Rear cover over a servo motor's encoder, which also carries the encoder's connector. Datum: its joint with the motor housing, on the shaft axis; z runs rearward and y up.

- Housing: 74.9 mm spigot, 5 long, with a 1.5 mm O-ring; four M4 threads at (-44, 31.5) and each quarter turn.
- Inside: a round board 66 across at z = 15 to 16.6. A plug on it reaches z = 25.6, and its leads loop to z = 30.
- Connector: seat facing up at y = 40.5, centred at x = -17.5, z = 24. Flange 22 square, four M3 screws at 16 pitch reaching 4.8 mm into the seat. Its body is 12 across and enters the cover.
- Connector gasket: 17 outside, 13 inside, 1.5 thick, to be squeezed about 20 %.
- Hosed down, tight to IP67 (half an hour under 1 m of water) and warm, with a cable tugging at the connector.
- Quantity: 20,000 a year.

A closed cup with a side pedestal and four ears is a natural die casting. I use A380, with a slide for the pedestal, and machine only the joint, the register, the screw holes and the recess for the connector's gasket.

The cup is 79.6 mm across with a 2.6 mm wall and ends 36 mm behind the joint, which leaves room for the lead loop. The 75 mm register opens at 20 degrees so the O-ring isn't cut. The ears are 4.5 mm thick under the M4 screws.

Screw holes through a 2.6 mm wall would leak. A pad inside the cup makes the metal 8 mm deep under the connector, so the M3 holes, about 7 mm deep with their points, stay blind. The pad's corner is rounded 3.9 mm to clear the board.

The gasket lies in a recess 17.2 mm across and 1.2 deep. The connector's flange seats on metal round it, and the squeeze is 0.3 of 1.5 mm whatever the screw torque.

CAD program (CadQuery, mm):

```python
"""Encoder cover. Here z is counted from the motor's mounting face, so the joint with the housing lies at z = 153."""

from math import radians, tan
import cadquery as cq

DRAFT, CORE_DRAFT = 1, 2
STOCK = 0.6  # on faces that are turned
GASKET_GAP = 1.2
GASKET_LAND = 2
GASKET_PLAY = 0.1
RING_LEAD_IN, RING_LEAD_ANGLE = 1.2, 20  # of the bore that takes the spigot's O-ring
HOUSING_BACK = 153
NECK_R = 53
NECK_FLAT = 49.5
EAR_W, EAR_TOP, EAR_SCREW = 11, 36.8, (-44, 31.5)
NOSE_D, NOSE_BACK = 75, 158  # spigot for the encoder cover
COVER_R, COVER_BACK, COVER_WALL, COVER_FLANGE_T, COVER_EAR_T = 39.8, 189, 2.6, 3, 4.5
SIGNAL_X, SIGNAL_Z, SIGNAL_TOP = -17.5, 177, 40.5
SIGNAL_FLANGE, SIGNAL_PITCH, SIGNAL_HOLE = 22, 16, 13  # receptacle of the CM10 type
SIGNAL_THREAD, SIGNAL_PAD, SIGNAL_LAND, SIGNAL_PAD_ROUND = 5.6, 32.5, 3.2, 3.9  # a pad inside the cover keeps its screw holes blind, and is rounded clear of the board
FLANGE_ROUND = 2.5
PITCH = {3: 0.5, 4: 0.7, 5: 0.8, 6: 1}


def across(z, x=0, y=0):
    return cq.Workplane("XY", origin=(x, y, z))


def level(y, x=0, z=0):
    """A plane that looks up."""
    return cq.Workplane(cq.Plane((x, y, z), (1, 0, 0), (0, 1, 0)))


def lean(depth, angle=DRAFT):
    return depth * tan(radians(angle))


def pinwheel(point):
    x, y = point
    return [(x, y), (-y, x), (-x, -y), (y, -x)]


def rounded(width, height, radius):
    return cq.Sketch().rect(width, height).vertices().fillet(radius)


def turned(*points):
    """A round piece from half its section, as (radius, z) or (radius, z, fillet)."""
    section = cq.Sketch().polygon([p[:2] for p in points] + [points[0][:2]])
    for x, y, radius in (p for p in points if len(p) == 3):
        corner = cq.selectors.NearestToPointSelector((x, y, 0))
        section = section.vertices(corner).fillet(radius).reset()
    return cq.Workplane("XZ").placeSketch(section).revolve(360, (0, 0, 0), (0, 1, 0))


def tapped(d, thread):
    """A blind tapped hole down from z = 0: the thread at its major diameter, the tap drill's run-out and its point."""
    core, depth = (d - PITCH[d]) / 2, thread + 2 * PITCH[d]
    return turned((0, 0), (d / 2, 0), (d / 2, -thread), (core, -thread), (core, -depth), (0, -depth - lean(core, 20)))


def register(d, face, length):
    """The bore that takes a spigot, from its mouth, with the lead-in for the O-ring; length is signed."""
    return [(d / 2 + lean(RING_LEAD_IN, RING_LEAD_ANGLE), face), (d / 2, face + (RING_LEAD_IN if length > 0 else -RING_LEAD_IN)), (d / 2, face + length)]


CLEARANCE = {3: 3.4, 4: 4.5, 6: 6.6}
FAR = 90


def neck(z, height):
    """The joint between rear housing and encoder cover, without its ears: a circle with four flats."""
    flats = across(z).rect(2 * NECK_FLAT, 2 * NECK_FLAT).extrude(height, taper=DRAFT)
    return across(z).circle(NECK_R).extrude(height, taper=DRAFT).intersect(flats)


def ear(z, height):
    return (
        across(z, -NECK_FLAT + 16 / 2, EAR_TOP - EAR_W / 2)
        .placeSketch(rounded(16, EAR_W, 1.5))
        .extrude(height, taper=DRAFT)
    )


EAR_SCREWS = pinwheel(EAR_SCREW)
RECESS_W = GASKET_LAND + GASKET_PLAY


def cover_cavity():
    inner = COVER_R - COVER_WALL
    cavity = turned(
        (0, HOUSING_BACK - STOCK),
        (inner, HOUSING_BACK - STOCK),
        (inner - lean(34, 1.5), COVER_BACK - COVER_WALL, 1.5),
        (0, COVER_BACK - COVER_WALL),
    )
    length = COVER_BACK - SIGNAL_Z + SIGNAL_PITCH / 2 + SIGNAL_LAND
    pad = (
        across(COVER_BACK, SIGNAL_X + SIGNAL_LAND + lean(length, 1.5), SIGNAL_PAD - lean(length, 1.5) + 8 / 2)
        .placeSketch(rounded(SIGNAL_PITCH, 8, SIGNAL_PAD_ROUND))
        .extrude(-length, taper=1.5)
    )
    return cavity.cut(pad)


def cover_casting():
    face, rim = HOUSING_BACK - STOCK, HOUSING_BACK + COVER_FLANGE_T
    casting = neck(face, COVER_EAR_T + STOCK).cut(
        turned((FAR, rim), (NECK_R + 1, rim - 0.1), (COVER_R - 2, rim + 0.7), (COVER_R - 2, rim + 5), (FAR, rim + 5))
    )
    for k in range(4):
        casting = casting.union(ear(face, COVER_EAR_T + STOCK).rotate((0, 0, 0), (0, 0, 1), 90 * k))
    casting = casting.union(
        turned(
            (0, face),
            (COVER_R + 2, face),
            (COVER_R + 2, rim),
            (COVER_R, rim + 2, 2),
            (COVER_R - lean(COVER_BACK - rim - 2), COVER_BACK, 3.5),
            (0, COVER_BACK),
        )
    )
    # Pedestal of the encoder receptacle
    pedestal = (
        level(24, SIGNAL_X, SIGNAL_Z)
        .placeSketch(rounded(SIGNAL_FLANGE + 1, SIGNAL_FLANGE + 1, FLANGE_ROUND + 0.5))
        .extrude(SIGNAL_TOP - 24, taper=DRAFT)
    )
    opening = level(SIGNAL_TOP, SIGNAL_X, SIGNAL_Z).circle(SIGNAL_HOLE / 2).extrude(-16, taper=CORE_DRAFT)
    return casting.union(pedestal).cut(cover_cavity()).cut(opening)


SIGNAL_RECESS_R = SIGNAL_HOLE / 2 + RECESS_W
COVER_CUT = [*register(NOSE_D, HOUSING_BACK, NOSE_BACK + 0.5 - HOUSING_BACK), (NOSE_D / 2 - 1, NOSE_BACK + 1.5)]

signal_hole = tapped(3, SIGNAL_THREAD).val()

cover = (
    cover_casting()
    .cut(turned((0, HOUSING_BACK - 2), (FAR, HOUSING_BACK - 2), (FAR, HOUSING_BACK), *COVER_CUT, (0, COVER_CUT[-1][1])))
    .cut(across(HOUSING_BACK).pushPoints(EAR_SCREWS).circle(CLEARANCE[4] / 2).extrude(COVER_EAR_T + 1))
    .cut(
        level(SIGNAL_TOP, SIGNAL_X, SIGNAL_Z)
        .rarray(SIGNAL_PITCH, SIGNAL_PITCH, 2, 2)
        .eachpoint(lambda loc: signal_hole.moved(loc), useLocalCoordinates=True)
    )
    .cut(level(SIGNAL_TOP, SIGNAL_X, SIGNAL_Z).circle(SIGNAL_RECESS_R).extrude(-GASKET_GAP))
)

result = cover
```
